This pulley drives the hollow input of a robot's forearm reducer at up to 2,500 rpm, while a cable tube 33.6 mm across passes through its middle. The input stands 7 mm out of the reducer's housing and ends in a face 54 mm across with a 36 mm bore and six M4 threads, 11 mm deep, on a 45 mm circle; the belt, 9 mm wide with round teeth at 5 mm pitch, runs with its middle 11.5 mm behind that face and comes from a flanged 24-tooth pulley that gives up to 3.82 N m, to be geared down 5:3. A wall stands 29.5 mm behind the same face, and the endless belt must slip in between wall and pulley when it is changed; 400 a year.

The ratio asks for 24 × 5 / 3 = 40 teeth, which makes the pulley 62.5 mm across. The belt pulls with 3.82 × 5 / 3 / 0.0318 = 200 N, so aluminium 6061-T6 is strong enough. It is turned from bar, and its grooves are milled.

Belt changing sets the length. The pulley reaches 17 mm behind the input's face, which leaves 12.5 mm to the wall for the 9 mm belt. The screw heads must not stand in that gap, so they lie in a recess 4.5 mm deep.

A 54 mm rebate, 4 mm deep, centres the pulley on the input. The 36 mm bore continues the input's own and clears the cable tube by 1.2 mm. The grooves are 12 mm long and have no flanges, since the small pulley guides the belt and a flange would hinder its fitting.

The model, in build123d:

```python
"""Hollow pulley. HTD 5M grooves; it sits on the reducer's hollow input, with its screws sunk so that the belt passes behind it.
z = 0 is its rear end, toward the wall, and the input's face lies at z = 17."""

import math
from typing import NamedTuple
from build123d import *

CUTTER = 20  # the end mill that shapes pads and pockets
CLEAR = {3: 3.4, 4: 4.5, 5: 5.5, 6: 6.6, 8: 9, 10: 11, 12: 13.5}


def ring(pcd, count, start=0.0):
    """Spots evenly spaced on a circle."""
    return [polar(pcd / 2, start + 360 * k / count) for k in range(count)]


def polar(r, angle):
    return r * math.cos(math.radians(angle)), r * math.sin(math.radians(angle))


WAVE_4_BORE = 36
WAVE_4_END = 54
WAVE_4_SPOTS = ring(45, 6)
BELT_PITCH = 5
BELT_LAND = 0.57
HOLLOW_PULLEY_TEETH = 40
GROOVE_DEPTH, GROOVE_R, GROOVE_FLARE, GROOVE_TIP_R = 2.16, 1.56, 7, 0.48  # the 5M groove of JB/T 7512.2: its floor, the angle of its flanks, and its tips
HOLLOW_PULLEY_L, HOLLOW_PULLEY_RECESS, HOLLOW_PULLEY_FACE, HOLLOW_PULLEY_HEADS = 17, 4, 12, (53, 4.5)


def up(x=0.0, y=0.0, z=0.0):
    return Plane((x, y, z), (1, 0, 0), (0, 0, 1))


def down(x=0.0, y=0.0, z=0.0):
    return Plane((x, y, z), (1, 0, 0), (0, 0, -1))


def slope(degrees):
    return math.tan(math.radians(degrees))


def turned(*profile):
    """A solid of revolution about z from its corners (radius, z)."""
    with BuildPart() as solid:
        with BuildSketch(Plane.XZ):
            Polygon(*profile, align=None)
        revolve(axis=Axis.Z)
    return solid.part


def sector(inner, outer, start, end, radius):
    """A piece of a ring between two angles, with rounded corners."""
    arcs = [[polar(r, a) for a in (start, (start + end) / 2, end)] for r in (inner, outer)]
    with BuildSketch() as outline:
        with BuildLine():
            ThreePointArc(*arcs[1])
            Line(arcs[1][-1], arcs[0][-1])
            ThreePointArc(*arcs[0][::-1])
            Line(arcs[0][0], arcs[1][0])
        make_face()
        fillet(outline.vertices(), radius)
    return outline.sketch


class Cut(NamedTuple):
    """A machined feature at each spot of a plane whose z points out of the metal; "over" is the stock above that plane."""
    kind: str
    plane: Plane
    spots: list
    size: float
    depth: float = 0
    over: float = 0
    other: float = 0  # a pad's second side, a seat's cored diameter, a spigot's surround, a thread's pitch
    lead: float = 0
    tool: float = CUTTER
    jig: bool = False


def drilled(plane, spots, d, depth, over=0):
    return Cut("drilled", plane, spots, d, depth, over)


def pilot_drill(cut):
    """Diameter and full depth of the hole that is drilled first."""
    if cut.kind == "tapped":
        return round((cut.size - cut.other) * 10 + 0.01) / 10, cut.depth + 2.5 * cut.other
    return (round(cut.size - 0.2, 1), cut.depth + (0 if cut.jig else 1.5)) if cut.kind == "reamed" else (cut.size, cut.depth)


def cutter(cut):
    """What the tools take away for one spot."""
    r, top = cut.size / 2, cut.over + 0.01
    if cut.kind == "pad":
        with BuildPart() as room:
            with BuildSketch():
                RectangleRounded(cut.size, cut.other, cut.tool / 2 - 0.001)
            extrude(amount=cut.over)
        return room.part
    if cut.kind == "track":
        with BuildPart() as room:
            extrude(sector(cut.size - cut.other / 2, cut.size + cut.other / 2, -cut.depth, cut.depth, cut.tool / 2), cut.over, dir=(0, 0, 1))
        return room.part
    if cut.kind == "spigot":
        return turned((r - cut.lead, 0), (r, -cut.lead), (r, -cut.depth), (cut.other / 2, -cut.depth), (cut.other / 2, 0))
    mouth = [(r, -cut.lead), (r + cut.lead, 0), (r + cut.lead, top)] if cut.lead else [(r, top)]
    if cut.kind in ("seat", "spotface"):
        return turned((0, -cut.depth), (r, -cut.depth), *mouth, (0, top))
    d, deep = pilot_drill(cut)
    step = [(d / 2, -cut.depth)] * (deep > cut.depth) + [(r, -cut.depth)] if d < cut.size else []
    return turned((0, -deep - d / 2 * slope(31 if cut.jig else 20)), (d / 2, -deep), *step, *mouth, (0, top))


def machine(*setups):
    """Takes the features of each set-up out of the part that is being built."""
    for setup in setups:
        tools = [(cutter(cut), cut) for cut in setup.values()]
        add([tool.moved(cut.plane.location * Pos(*spot)) for tool, cut in tools for spot in cut.spots], mode=Mode.SUBTRACT)


def pulley_radius(teeth):
    return teeth * BELT_PITCH / (2 * math.pi) - BELT_LAND


def groove_side(teeth, cutter_r=0.0):
    """One side of the groove on +x, or the path of a cutter along it: the floor's centre and end, the flank's end, and the tip's centre and end."""
    r = pulley_radius(teeth)
    floor, along, across = Vector(r - GROOVE_DEPTH + GROOVE_R, 0), Vector(polar(1, GROOVE_FLARE)), Vector(polar(1, GROOVE_FLARE + 90))
    foot = floor + across * (GROOVE_R + GROOVE_TIP_R)
    tip = foot + along * (math.sqrt((r - GROOVE_TIP_R) ** 2 - foot.dot(across) ** 2) - foot.dot(along))
    return floor, floor + across * (GROOVE_R - cutter_r), tip - across * (GROOVE_TIP_R + cutter_r), tip, tip.normalized() * (r + cutter_r)


def pulley_grooves(teeth, start, end):
    floor, foot, flank, _, land = groove_side(teeth)
    with BuildSketch() as groove:
        with BuildLine():
            RadiusArc(floor - (GROOVE_R, 0), foot, GROOVE_R)
            Line(foot, flank)
            RadiusArc(flank, land, -GROOVE_TIP_R)
            Polyline(land, land + (1, 0), (land.X + 1, 0))
            mirror(about=Plane.XZ)
        make_face()
    with BuildPart() as grooves:
        with BuildSketch(up(z=start)):
            with PolarLocations(0, teeth):
                add(groove.sketch)
        extrude(amount=end - start, dir=(0, 0, 1))
    return grooves.part


HOLLOW_PULLEY_OUTSIDE = [(pulley_radius(HOLLOW_PULLEY_TEETH), 0), (pulley_radius(HOLLOW_PULLEY_TEETH), HOLLOW_PULLEY_L + HOLLOW_PULLEY_RECESS)]
HOLLOW_PULLEY_REAR = [(HOLLOW_PULLEY_HEADS[0] / 2, 0), (HOLLOW_PULLEY_HEADS[0] / 2, HOLLOW_PULLEY_HEADS[1]), (WAVE_4_BORE / 2, HOLLOW_PULLEY_HEADS[1])]
HOLLOW_PULLEY_INSIDE = [(WAVE_4_BORE / 2, HOLLOW_PULLEY_L), (WAVE_4_END / 2, HOLLOW_PULLEY_L),
                        (WAVE_4_END / 2, HOLLOW_PULLEY_L + HOLLOW_PULLEY_RECESS - 0.5), (WAVE_4_END / 2 + 0.5, HOLLOW_PULLEY_L + HOLLOW_PULLEY_RECESS)]
HOLLOW_PULLEY_CUTS = {"screw holes": drilled(down(z=HOLLOW_PULLEY_HEADS[1]), WAVE_4_SPOTS, CLEAR[4], HOLLOW_PULLEY_L - HOLLOW_PULLEY_HEADS[1] + 0.5)}

with BuildPart() as pulley:
    add(turned(*HOLLOW_PULLEY_OUTSIDE, *HOLLOW_PULLEY_INSIDE[::-1], *HOLLOW_PULLEY_REAR[::-1]))
    add(pulley_grooves(HOLLOW_PULLEY_TEETH, 0, HOLLOW_PULLEY_FACE), mode=Mode.SUBTRACT)
    machine(HOLLOW_PULLEY_CUTS)

result = pulley.part
```
